- Closes the lower end of a frame post and takes the threaded stud of a levelling foot.
- Datum: the foot's axis, at the post's lower end.
- Four corner posts are 80 mm square tubes, centred on the axis, with 3 mm walls and 8 mm outer corner radius.
- Two middle posts are 70 × 30 mm tubes. They span x −25 to 45 and y −40 to −10 at the front, or 10 to 40 at the back, and rails join them there.
- The stud is M12. It passes through into the frame and is locked by a nut from below.
- On an uneven floor the kiosk may rest on two feet, which puts 4 kN on one.
- Bare feet and hands may touch the rim during cleaning.
- Yearly need: 72.

One plate should serve both kinds of post. An 80 mm square with 8 mm corners matches the corner tubes' outline and also reaches under the middle posts. Those run to x = 45, though, and the plate ends at 40: with the foot there, their 3 mm end wall has no plate under it, and a slit at least 2 mm wide stays open into the tube. A longer plate would stand out from under the corner posts. The frame's designer is therefore asked to set the two middle plates 5 mm further toward +x, together with their feet, before the frame is welded. The middle posts then span x −30 to 40 from the foot's axis, the plate closes the whole opening of the tube, and the stud still clears the rail that crosses the frame there by 4 mm.

The plate is 12 mm thick, which gives the M12 stud a full diameter of thread without a welded nut. The corner posts set the bending case, because their walls stand 74 mm apart inside. Taken as a beam between two of them, less its 12 mm hole, the plate sees (4,000 × 74/4)/(68 × 12²/6) = 45 MPa, far below the yield of S235.

The outline and the hole for the thread are laser-cut, then the hole is tapped right through, so the stud can rise into or beside the post as the foot is adjusted. Tumbling takes the sharp edge off the rim. The plate is then welded on and coated with the frame.

The model, in CadQuery:

```python
"""Foot plate."""

import cadquery as cq

POST = 80
POST_ROUND = 8
FOOT_PLATE, FOOT_SCREW = 12, 12


def make_foot_plate():
    return (
        cq.Workplane("XY")
        .rect(POST, POST)
        .extrude(-FOOT_PLATE)
        .edges("|Z")
        .fillet(POST_ROUND)
        .cut(cq.Workplane("XY").circle(FOOT_SCREW / 2).extrude(FOOT_PLATE * 2, both=True))
    )


result = make_foot_plate()
```
